The foot of a 20-tonne bottle jack stands on the ground, carries everything else and holds the oil passages. Measured from the ground and the cylinder's axis, it takes a cylinder (foot 69 mm across, bore 56 mm, at 17 mm height), a reservoir (105 mm, at 19 mm) and a pump barrel (19 mm, bore 11 mm, at 17 mm, 73.5 mm to the right), all joined permanently and oil-tight. A 5.5 mm strainer is pressed 4 mm deep into the reservoir's floor over the oil intake, 45 mm to the right and 4.5 mm behind the axis. Two links, 12.2 mm apart with 14 mm wide eyes, pull up with 8 kN on a 7 mm pin 22.5 mm behind the barrel's axis, at 18.5 mm height. Inlet, delivery and release valves use 6 mm balls and the overload valve a 2.5 mm ball; the last two have M10x1 screws with 11.8 mm sealed stems, entering from the front 27 and 42.5 mm to the right, at 8 mm height. The load is 216 kN at 88 MPa, the floor space 170 x 140 mm, and 60,000 are needed a year.

The foot must weld, hold 88 MPa and have lugs and bosses on several sides, so it is an S355 drop forging with 6 degrees of draft, then milled and drilled.

The 17 mm floor under the cylinder passes the oil's force straight to the ground. Outside the reservoir's seat the foot thins to a 3.5 mm web within a 5.5 mm rim, to save mass.

Two 5 mm galleries run in from the right at 6 mm height, 9 mm apart, which leaves 4 mm of steel between them. Straight drillings need only a plug at the mouth. The 6 mm balls sit on 90 degree countersinks, 5.4 mm wide over a 3 mm throat. They touch at 4.2 mm, so there is 0.6 mm of land on either side.

The link lug is 13 mm thick at the ground. Draft brings it to 9.1 mm at the pin, clear of both links. The valve ports have countersunk mouths that lead the O-rings in.

The model, in CadQuery:

```python
"""Base."""

import math
import cadquery as cq

DRAFT = 6
FOOT_LEFT, FOOT_RIGHT, FOOT_HALF, FOOT_LEFT_R, FOOT_RIGHT_R = -59.5, 75, 61.5, 44, 21
FOOT_REAR_RIGHT = 62
RIM_H, RIM_W, WEB_T, EDGE_R, ROOT_R, BLEND_R, SEAT_BLEND_R = 5.5, 5.5, 3.5, 1.5, 2, 2.5, 9
SEAT_D, SEAT_H, BEAD_W, BEAD_H = 114.5, 19.5, 2.2, 2.5
BLOCK_X0, BLOCK_X1, BLOCK_Y, BLOCK_H, BLOCK_R = 17.5, 53, -57, 16, 8
PUMP_X, BOSS_D = 73.5, 27.5
PAD_X, PAD_W, PAD_H = 87.5, 20, 12
LUG_Y, LUG_Z, LUG_T, LUG_R = 22.5, 18.5, 13, 8
TANK_Z, FLOOR_Z, WELD_PLAY = 19, 17, 0.2  # floors of the reservoir, and of cylinder and pump
RELEASE_X, OVERLOAD_X, VALVE_Z, PORT_D = 27, 42.5, 8, 12
GALLERY_D, GALLERY_Y, GALLERY_Z = 5, 4.5, 6  # suction behind, delivery in front
INTAKE_X, DELIVERY_X = 45, 27.5
BALL_D, POCKET_D, POCKET_Z, THROAT_D = 6, 7, 9.8, 3  # POCKET_Z: tip of the pocket's drill
SEAT_MOUTH = 0.9  # of the ball's diameter: the ball lies mid-way on a countersunk seat of 90 degrees
STRAINER_D = 5.5
STRAINER_SUNK = 4
VALVE_THREAD = 10
VALVE_PITCH = 1
RUN_OUT = 1.2
RELEASE_Y = dict(port=-45.1, thread=-32, chamber=-25.5, seat=-20.5, end=-13.5)  # where each bore ends
OVERLOAD_Y = dict(port=-43.2, thread=-30, chamber=-10, seat=-10, end=-GALLERY_Y)
RETURN_D, RETURNS = 4, [(RELEASE_X + 4, -31), (OVERLOAD_X, -15)]  # clear of the weld round the cylinder
DRAIN_D, DRAIN_X = 6, 24.5  # from the cylinder to the release valve
ORIFICE_D = 1.2
SMALL_BALL_D = 2.5
DRILL_POINT, PORT_MOUTH_D = 118, 13.2  # the countersink leads the O-rings in
STEM_THREAD_L = 12.5
CYLINDER_FOOT_D = 69
TANK_D = 105
BARREL_D = 19
PIN_HOLE = 7.3
CHECKS = [(DELIVERY_X, -GALLERY_Y), (PUMP_X, GALLERY_Y)]


def sin(degrees):
    return math.sin(math.radians(degrees))


def cos(degrees):
    return math.cos(math.radians(degrees))


def tan(degrees):
    return math.tan(math.radians(degrees))


def point_length(d):
    """Length of a drill's point."""
    return d / 2 / tan(DRILL_POINT / 2)


def drilled(at, along, d, depth):
    """The room that a twist drill leaves; depth is to its tip."""
    hole = (
        cq.Workplane("XZ")
        .polyline([(0, 0), (d / 2, 0), (d / 2, depth - point_length(d)), (0, depth)])
        .close()
        .revolve(360, (0, 0, 0), (0, 1, 0))
    )
    return hole.val().moved(cq.Plane(at, normal=along).location)


def countersink(at, along, d):
    """A cone of 90 degrees, from its mouth to its tip."""
    return cq.Solid.makeCone(d / 2, 0, d / 2, cq.Vector(*at), cq.Vector(*along))


def base_holes():
    """Each drilling of the base: start, direction, diameter, and depth to the tip."""
    down, back, left, short = (0, 0, -1), (0, 1, 0), (-1, 0, 0), 3
    holes = [((PAD_X, y, GALLERY_Z), left, GALLERY_D, PAD_X - x + GALLERY_D / 2) for x, y in ((DELIVERY_X, -GALLERY_Y), (INTAKE_X, GALLERY_Y))]
    holes += [((x, y, FLOOR_Z), down, POCKET_D, FLOOR_Z - POCKET_Z) for x, y in CHECKS]
    holes.append(((PUMP_X, -GALLERY_Y, FLOOR_Z), down, THROAT_D, FLOOR_Z - GALLERY_Z))  # pump outlet
    holes.append(((INTAKE_X, GALLERY_Y, TANK_Z), down, STRAINER_D, STRAINER_SUNK + short))
    holes.append(((INTAKE_X, GALLERY_Y, TANK_Z), down, RETURN_D, TANK_Z - GALLERY_Z))  # intake
    holes.append(((DRAIN_X, RELEASE_Y["end"], FLOOR_Z), down, DRAIN_D, FLOOR_Z - GALLERY_Z + 1))
    holes += [((x, y, TANK_Z), down, RETURN_D, TANK_Z - GALLERY_Z) for x, y in RETURNS]
    for x, y in ((RELEASE_X, RELEASE_Y), (OVERLOAD_X, OVERLOAD_Y)):
        holes.append(((x, BLOCK_Y, VALVE_Z), back, PORT_D, y["port"] - BLOCK_Y + point_length(PORT_D)))
        holes.append(((x, y["port"], VALVE_Z), back, VALVE_THREAD - VALVE_PITCH, y["chamber"] - y["port"]))
        if y["seat"] > y["chamber"]:  # a pocket that guides the ball
            holes.append(((x, y["chamber"] - short, VALVE_Z), back, POCKET_D, y["seat"] - y["chamber"] + short))
    return holes + [((PUMP_X + LUG_T / 2, LUG_Y, LUG_Z), left, PIN_HOLE, LUG_T + short)]


def valve_seats():
    """Each ball seat: the centre of its mouth; the direction of the throat; the mouth's diameter, the throat's, and its depth to the tip."""
    seats = [((x, y, POCKET_Z), (0, 0, -1), BALL_D, THROAT_D, POCKET_Z - GALLERY_Z) for x, y in CHECKS]
    seats += [((x, y["seat"], VALVE_Z), (0, 1, 0), ball, throat, y["end"] - y["seat"])
              for x, y, ball, throat in ((RELEASE_X, RELEASE_Y, BALL_D, THROAT_D), (OVERLOAD_X, OVERLOAD_Y, SMALL_BALL_D, ORIFICE_D))]
    placed = []
    for tip, along, ball, throat, depth in seats:
        back = point_length(SEAT_MOUTH * ball)
        at = tuple(t - a * back for t, a in zip(tip, along))
        placed.append((at, along, SEAT_MOUTH * ball, throat, depth + back))
    return placed


def drafted(plan, height, radius=0):
    """A plan raised with forging draft, its top edge rounded."""
    part = plan.extrude(height, taper=DRAFT)
    return part.faces(">Z").edges().fillet(radius) if radius else part


def blend(body, other, radius):
    """Two bodies joined, with a fillet in the corner between them."""
    old = cq.Compound.makeCompound(body.edges().vals() + other.edges().vals())

    def in_corner(edge):
        middle = cq.Vertex.makeVertex(*edge.positionAt(0.5).toTuple())
        return middle.Z > 1 and old.distance(middle) > 0.01

    return body.union(other).edges().filter(in_corner).fillet(radius)


def foot(inset=0):
    """Plan of the foot, or of a line at a distance inside its edge."""
    left, right, rear_right, half = FOOT_LEFT + inset, FOOT_RIGHT - inset, FOOT_REAR_RIGHT - inset, FOOT_HALF - inset
    points = [(left, -half), (right, -half), (right, -inset), (rear_right, -inset), (rear_right, half), (left, half)]
    return (
        cq.Sketch()
        .polygon(points + points[:1])
        .vertices("<X")
        .fillet(FOOT_LEFT_R - inset)
        .reset()
        .vertices(">(1,-1,0) or >(1,1,0)")
        .fillet(FOOT_RIGHT_R - inset)
        .reset()
    )


def seat_plan():
    """Plan of the seat, with the pump boss on its web."""
    y = BOSS_D / 2 + SEAT_BLEND_R  # centre of the blend
    x = math.sqrt((SEAT_D / 2 + SEAT_BLEND_R) ** 2 - y**2)
    share = SEAT_D / (SEAT_D + 2 * SEAT_BLEND_R)
    return (
        cq.Workplane()
        .moveTo(PUMP_X, -BOSS_D / 2)
        .threePointArc((PUMP_X + BOSS_D / 2, 0), (PUMP_X, BOSS_D / 2))
        .lineTo(x, BOSS_D / 2)
        .tangentArcPoint((x * share, y * share), relative=False)
        .threePointArc((-SEAT_D / 2, 0), (x * share, -y * share))
        .tangentArcPoint((x, -BOSS_D / 2), relative=False)
        .close()
    )


def make_base_forging():
    block = cq.Workplane(origin=(BLOCK_X0, BLOCK_Y, 0)).rect(BLOCK_X1 - BLOCK_X0, -BLOCK_Y, centered=False)
    pad = cq.Workplane(origin=(PAD_X - PAD_W / 2, 0, 0)).placeSketch(  # for the plugs of the two galleries
        cq.Sketch().rect(PAD_W, PAD_W).vertices().fillet(2 * EDGE_R)
    )
    lug = cq.Workplane(origin=(PUMP_X, LUG_Y - 1, 0)).rect(LUG_T, 2 * (LUG_R + LUG_Z * tan(DRAFT) + 1))
    notch_y = BLOCK_Y + 0.3
    notched = (  # notch before the valves
        foot()
        .push([((BLOCK_X0 + BLOCK_X1) / 2, notch_y - RIM_W)])
        .rect(BLOCK_X1 - BLOCK_X0 + 2 * EDGE_R, RIM_W * 2, mode="s")
        .reset()
        .vertices(cq.selectors.BoxSelector((BLOCK_X0 - 5, notch_y - 1, -1), (BLOCK_X1 + 5, notch_y + 1, 1)))
        .fillet(EDGE_R)
        .reset()
    )
    valve_block = (
        drafted(block, BLOCK_H)
        .edges(">Z and |Y")
        .fillet(BLOCK_R)
        .faces("<Y")
        .edges("not <Z")
        .fillet(EDGE_R)
    )
    link_lug = (
        drafted(lug, LUG_Z + LUG_R)
        .edges(">Z and |X")
        .fillet(LUG_R)
        .edges("not (|X or <Z)")
        .fillet(EDGE_R)
    )
    # dish inside the rim
    dish = cq.Workplane(origin=(0, 0, RIM_H)).placeSketch(foot(RIM_W)).extrude(WEB_T - RIM_H, taper=50)
    plate = drafted(cq.Workplane().placeSketch(foot()), RIM_H, ROOT_R).cut(dish)

    body = drafted(seat_plan(), SEAT_H, EDGE_R)
    for boss in (valve_block, drafted(pad, PAD_H, EDGE_R), link_lug):
        body = blend(body, boss, BLEND_R)

    web = cq.Workplane().box(3 * PAD_X, 3 * PAD_X, WEB_T, centered=(True, True, False))
    forging = (
        blend(web, body, ROOT_R)
        .union(plate)
        .intersect(drafted(cq.Workplane().placeSketch(notched), RIM_H + 1))
        .union(body)
    )
    for x, d in ((0, TANK_D), (PUMP_X, BARREL_D)):  # forged collars give the form of the weld beads
        collar = cq.Workplane(origin=(x, 0, SEAT_H - 1)).circle(d / 2 + BEAD_W)
        forging = forging.union(drafted(collar, BEAD_H + 1, EDGE_R))
    return forging


base = make_base_forging()
for x, d, z in ((0, TANK_D, TANK_Z), (0, CYLINDER_FOOT_D, FLOOR_Z), (PUMP_X, BARREL_D, FLOOR_Z)):
    base = base.cut(cq.Workplane(origin=(x, 0, z)).circle((d + WELD_PLAY) / 2).extrude(SEAT_H + BEAD_H - z))
for at, along, d, depth in base_holes():
    base = base.cut(drilled(at, along, d, depth))
for x, y in ((RELEASE_X, RELEASE_Y), (OVERLOAD_X, OVERLOAD_Y)):
    thread = cq.Workplane("XZ", origin=(x, y["thread"], VALVE_Z)).circle(VALVE_THREAD / 2).extrude(STEM_THREAD_L + RUN_OUT)
    # where the port meets the drafted face of the valve block
    mouth = countersink((x, BLOCK_Y + VALVE_Z * tan(DRAFT), VALVE_Z), (0, cos(DRAFT), -sin(DRAFT)), PORT_MOUTH_D)
    base = base.cut(thread).cut(mouth)
for at, along, mouth, throat, depth in valve_seats():
    base = base.cut(drilled(at, along, throat, depth)).cut(countersink(at, along, mouth))

result = base
```
